Spinning holder that joins a motor shaft to an exchangeable needle tool. Distances run rearward from its mouth face.

- Tool: plain shank 13.9 mm, 19 long, with a tapered nose (2.2 mm in radius over 3.8). Its 16.5 mm flange stops on the mouth face. It may arrive 3 mm off axis.
- A silicone insert, 16.4 outside and 8.5 long, grips the shank from 4 to 12.5 mm and is changed through the mouth.
- Motor shaft: 5 mm with a flat 2 mm off its axis; its end lies at 20.5.
- Thrust bearing 5 x 10 x 4 on the shaft, from 29.5 to 33.5, where the motor's pilot carries it.
- Loads: 50 N push, 22 N pull, 0.06 N m; 2 turns a second.
- Saline and viscoelastic fluid get in.
- Build rate: 10 a year.

Saline decides for 316 stainless, and the round shape for the lathe. Outside, mouth, lands and insert seat are turned in one chucking. The hub is then cut while held by that outside, so tool and shaft run true to each other.

The body is 18 mm across, which leaves 0.8 mm of wall round the insert. Steel lands of 14 mm before and behind the insert guide the shank, so the rubber grips but does not locate. The mouth opens 0.8 mm in radius at 30°. With the shank's 2.2 mm nose it catches a tool 3 mm off axis.

The bore is 19.2 mm deep, so the flange stops before the shank bottoms. A 1.5 mm vent lets air and fluid out of the blind end. The 12 mm hub has a recess 3.5 mm deep that bears on the thrust bearing and sends the push to the motor's pilot. An M3 set screw on the shaft's flat takes torque and pull.

CAD program (build123d, mm):

```python
"""Sleeve. Mouth at z = 0, hub behind."""

from math import acos, radians, sin, tan
from typing import NamedTuple
from build123d import *

LEAD_IN = 0.3
RAMP = tan(radians(30))  # of the faces that guide a tool
BASE_H = 30
REBATE = 4
LEDGE_Z = BASE_H - REBATE
LUG_Z = 62.5
ANCHOR_Y = 291.5
CLOSED_L = 168
EXTENSION = 67.5
EYE_Y = ANCHOR_Y - CLOSED_L - EXTENSION
BLOCK_H = 16
BEARER_T = 3.5
RAIL_Z = LEDGE_Z + BEARER_T
PLATE_T = 2
MOUNT_FOOT = 1.8
TOOL_Z = LUG_Z
MOUNT_Y = EYE_Y - 11
MOUNT_Z = RAIL_Z + BLOCK_H
SLEEVE_D, SLEEVE_L, SLEEVE_Y = 18, 26.5, EYE_Y - 44.5
HUB_D, SLEEVE_HUB_L = 12, 6.5
SLEEVE_BORE, SLEEVE_MOUTH, SLEEVE_LIP_L, SLEEVE_DEPTH, VENT_D, VENT_AT, SLEEVE_SCREW_AT = 14, 0.8, 4, 19.2, 1.5, 18, 23.5
SPINDLE_BEARING_T = 4
HUB_RECESS_D = 10.4
INSERT_D = 16.4
INSERT_L = 8.5
CLIP_T = 0.8
LOOP_CLIP_BORE = 2.8
LOOP_CLIP_R = LOOP_CLIP_BORE / 2 + CLIP_T
POST_H, LOOP_X = 15, 10
LOOP_Z = MOUNT_Z + MOUNT_FOOT + POST_H + LOOP_CLIP_R


class Stepper(NamedTuple):
    frame: float
    length: float
    cap: float
    stator: float
    cap_corner: float
    stator_corner: float
    holes: float
    screw: float
    thread: float
    shaft: float
    rotor: float
    grommet: tuple


NEMA11 = Stepper(frame=28.2, length=32, cap=7, stator=16, cap_corner=1.8, stator_corner=1.8, holes=23, screw=2.5, thread=3.5, shaft=15, rotor=13, grommet=(LOOP_X, LOOP_Z - TOOL_Z))
PILOT_H = 2
MOTOR_SHAFT_D = 5
HUB_END_Y = SLEEVE_Y + SLEEVE_L + SLEEVE_HUB_L
HUB_RECESS_L = HUB_END_Y - (MOUNT_Y + PLATE_T - PILOT_H - SPINDLE_BEARING_T)
SLEEVE_SHAFT_L = HUB_END_Y - (MOUNT_Y + PLATE_T - NEMA11.shaft) + 0.5
ON_Z = (Align.CENTER, Align.CENTER, Align.MIN)


def outline(corners):
    """A face from corners (x, y) or (x, y, radius)."""
    arcs = []
    for k, (x, y, *radius) in enumerate(corners):
        here = Vector(x, y)
        back, on = ((Vector(*corners[(k + step) % len(corners)][:2]) - here).normalized() for step in (-1, 1))
        half, r = acos(max(-1, min(1, back.dot(on)))) / 2, radius[0] if radius else 0
        arcs.append((here + back * (r / tan(half)), here + (back + on).normalized() * (r / sin(half) - r), here + on * (r / tan(half))) if r else (here,) * 3)
    edges = []
    for (start, middle, end), (following, _, _) in zip(arcs, arcs[1:] + arcs[:1]):
        if (end - start).length > 1e-6:
            edges.append(Edge.make_three_point_arc(start, middle, end))
        if (following - end).length > 1e-6:
            edges.append(Edge.make_line(end, following))
    face = Face(Wire(edges))
    return face if face.normal_at().Z > 0 else -face


def turned(profile):
    """A solid of revolution about z from its (radius, z) corners."""
    with BuildPart() as body:
        with BuildSketch(Plane.XZ):
            add(outline(profile))
        revolve(axis=Axis.Z)
    return body.part


def bored(d, depth):
    """A flat-bottomed seat down from z = 0, with its lead-in."""
    return turned([(0, 0), (d / 2 + LEAD_IN, 0), (d / 2, -LEAD_IN), (d / 2, -depth), (0, -depth)])


r, hub, land, seat = SLEEVE_D / 2, HUB_D / 2, SLEEVE_BORE / 2, INSERT_D / 2
back, seat_end = -SLEEVE_L - SLEEVE_HUB_L, -SLEEVE_LIP_L - INSERT_L
with BuildPart() as sleeve:
    add(turned([
        (land + SLEEVE_MOUTH, 0), (r - 0.2, 0), (r, -0.2), (r, LEAD_IN - SLEEVE_L), (r - LEAD_IN, -SLEEVE_L), (hub, -SLEEVE_L), (hub, back + 0.2), (hub - 0.2, back),
        (0, back), (0, -SLEEVE_DEPTH), (land, -SLEEVE_DEPTH), (land, seat_end), (seat, seat_end), (seat, -SLEEVE_LIP_L), (land, -SLEEVE_LIP_L), (land, -SLEEVE_MOUTH / RAMP),
    ]))
    with Locations(Pos(0, 0, back) * Rot(180, 0, 0)):
        add(bored(HUB_RECESS_D, HUB_RECESS_L), mode=Mode.SUBTRACT)
        with Locations((0, 0, -HUB_RECESS_L)):
            add(bored(MOTOR_SHAFT_D, SLEEVE_SHAFT_L - HUB_RECESS_L), mode=Mode.SUBTRACT)
    with Locations(Pos(0, 0, -SLEEVE_SCREW_AT) * Rot(0, -90, 0)):
        Cylinder(3 / 2, r, align=ON_Z, mode=Mode.SUBTRACT)
    with Locations(Pos(0, 0, -VENT_AT) * Rot(0, -90, 0)):
        Cylinder(VENT_D / 2, r, align=ON_Z, mode=Mode.SUBTRACT)

result = sleeve.part
```
